The lead screw of a finger drive needs a plain bearing in its aluminium housing. It guides the screw and takes its push; a ball bearing at the other end takes the pull.

From the shoulder in the housing where your part seats:
- Behind it, a Ø4.5 bore, 1.8 mm long in the thumb's drive and 2.5 mm in the fingers'. Nothing may stand out of its far end, where the ball bearing sits.
- In front of it, a Ø5.8 recess.
- The screw's Ø3.00 stainless journal runs through. Its Ø5.6 collar faces you 0.75 mm in front of the shoulder, and we want 0.05 mm of end play.

The push reaches 139 N at about 1,000 rpm, for a second at a time, in grease. Finger drives run up to 1,660 rpm. 5,000 a year.

Radial guidance and push both act here, so the bush has a flange. Phosphor bronze runs well on a stainless journal in grease and keeps its press fit in aluminium. Everything is turned, and the bore reamed, in one set-up, so flange and bore are square.

- The body is Ø4.53, a 0.03 mm press fit. Pressing closes the Ø3.07 bore to about 3.04, which leaves 0.04 mm of play.
- It is 1.7 mm long under the flange, 0.1 mm short of the shorter bore's end, so the ball bearing sits on the housing alone.
- The flange is 0.7 mm thick, which leaves the 0.05 mm of end play. Its Ø5.6 matches the screw's collar: 139 N on 17 mm² is 8 MPa.

A chamfer at the far end starts it straight in the press.

The model, in FreeCAD:

```python
"""Screw bush. The housing's shoulder is at z = 0.5, and z runs toward the screw's collar."""

import FreeCAD as App
import Part
from FreeCAD import Vector

SHAFT_D = 3
THRUST_SEAT = -1.3
BUSH_SEAT = 0.5
SCREW_BUSH_D = 4.5
SCREW_BUSH_FLANGE = 0.7
SCREW_COLLAR_D = 5.6


def turned(corners):
    """A polygon of corners (x, z), turned about the z axis."""
    points = [Vector(x, 0, z) for x, z in corners]
    profile = Part.Face(Part.makePolygon(points + points[:1]))
    return profile.revolve(Vector(0, 0, 0), Vector(0, 0, 1), 360)


SCREW_BUSH_END, SCREW_BUSH_FIT, SCREW_BUSH_BORE = THRUST_SEAT + 0.1, SCREW_BUSH_D + 0.03, SHAFT_D + 0.07  # the press closes the bore by 0.03

bore, r, flange, face = SCREW_BUSH_BORE / 2, SCREW_BUSH_FIT / 2, SCREW_COLLAR_D / 2, BUSH_SEAT + SCREW_BUSH_FLANGE

result = turned([(bore, SCREW_BUSH_END), (r - 0.2, SCREW_BUSH_END), (r, SCREW_BUSH_END + 0.3), (r, BUSH_SEAT), (flange, BUSH_SEAT), (flange, face), (bore, face)])
Part.show(result)
```
